An aluminium tube, 28 mm outside, stands upright on a swinging crank and must come off with one screw. This part gives the thin tube a foot that the screw can pull on.

The tube's lower end is bored to 24.5 mm for a depth of 26 mm. The crank offers a round seat, 28.2 mm wide and 6 mm deep, over a 5.5 mm floor. An M8 x 25 screw comes up through that floor in the middle. In a hard stop the tools on the tube tilt it with about 27 Nm, and the joint may not open. We make 50 units a year, with one in each.

A thread cannot be cut into a 2 mm tube wall, so a turned plug is pressed in. Free-cutting steel turns and taps quickly, and its M8 thread outlasts one in aluminium when the tube is taken off often. The screw engages 25 - 5.5 = 19.5 mm.

The shank is 24.57 mm and 25 mm long. Its 0.07 mm of interference stretches the tube with at most 0.07 / 24.5 × 69,000 = 197 MPa, below the yield of 6061-T6. A 1 mm chamfer leads it in.

A flange 28.1 mm wide and 2 mm thick stops the tube's end and stands on the crank's seat. With an M8 preload of about 16 kN, this wide face stays closed up to roughly 60 Nm, twice the hard stop. The tube's end still dips 4 mm into the seat, which hides the joint.

CAD program (build123d, mm):

```python
"""Tube plug."""

from build123d import *

PRESS = 0.07  # added to a turned seat that is pressed in
EDGE = 0.5  # lead-in and edge chamfer
TUBE_SEAT_D = 28.2
PLUG_D, PLUG_L, PLUG_FLANGE = 24.5, 25, 2


def contour(corners):
    """The (radius, z) points of a turned section from its corners (diameter, z) or (diameter, z, chamfer)."""
    spots, points = [Vector(c[0] / 2, c[1]) for c in corners], []
    for k, corner in enumerate(corners):
        if len(corner) == 2:
            points.append(spots[k])
        else:
            points += [spots[k] + (spots[j % len(spots)] - spots[k]).normalized() * corner[2] for j in (k - 1, k + 1)]
    return [(p.X, p.Y) for p in points]


def half_section(corners):
    with BuildSketch(Plane.XZ) as section:
        Polygon(*contour(corners), align=None)
    return section.sketch


def tube_plug_corners():
    flange, shank = TUBE_SEAT_D - 0.1, PLUG_D + PRESS
    return [(flange, -PLUG_FLANGE, EDGE), (flange, 0), (shank, 0), (shank, PLUG_L, 1), (8, PLUG_L), (8, -PLUG_FLANGE)]


with BuildPart() as plug:
    revolve(half_section(tube_plug_corners()), axis=Axis.Z)

result = plug.part
```
